When a drone lands hard, its two skids try to spread, and one member between them has to stop that. Each skid carries a collar with a round boss 8 mm across that faces the other. The seats in these bosses are 5.2 deep and their floors lie 131.6 apart. A vertical 1.5 mm pin crosses each seat 2.6 from its floor. Two feet a skid at 40 N each make 80 N, outward or inward. The payload hangs above, so height is precious. The yearly number is 100, and the part meets grit and damp floors.

The load is pull or push along a straight line, so a plain round bar does it. Inside an 8 mm boss, 4.5 mm leaves the collar a wall of over 1.5, and it takes little of the payload's height.

Push is the harder case. As a strut with free ends, a 4.5 mm aluminium bar 131.6 long buckles at π² × 69,000 × 20/131.6² = about 790 N, ten times the load. In tension the section left at a pin hole is about 9 mm², which gives 9 MPa.

The bar is sawn from 6061-T6, drilled 1.5 at 2.6 from each end and anodised against damp. Glue in the seats carries the load together with the pins, and the pins hold if the glue lets go.

The model, in FreeCAD:

```python
"""Crossbar."""

import FreeCAD as App
import Part
from FreeCAD import Vector

PIN_D = 1.5
TRACK = 142
CROSSBAR_D = 4.5
COLLAR_SEAT = 5.2
CROSSBAR_LENGTH, CROSSBAR_PIN = TRACK - 2 * COLLAR_SEAT, 2.6


def holes(places, d, depth):
    return [Part.makeCylinder(d / 2, depth, place, Vector(0, 0, -1)) for place in places]


CROSSBAR_HOLES = [Vector(x, 0, CROSSBAR_D) for x in (CROSSBAR_PIN, CROSSBAR_LENGTH - CROSSBAR_PIN)]

bar = Part.makeCylinder(CROSSBAR_D / 2, CROSSBAR_LENGTH, Vector(0, 0, 0), Vector(1, 0, 0))
bar.rotate(Vector(0, 0, 0), Vector(1, 0, 0), 90)  # keeps the seam clear of the holes
bar = bar.cut(holes(CROSSBAR_HOLES, PIN_D, 2 * CROSSBAR_D))

result = bar
Part.show(result)
```
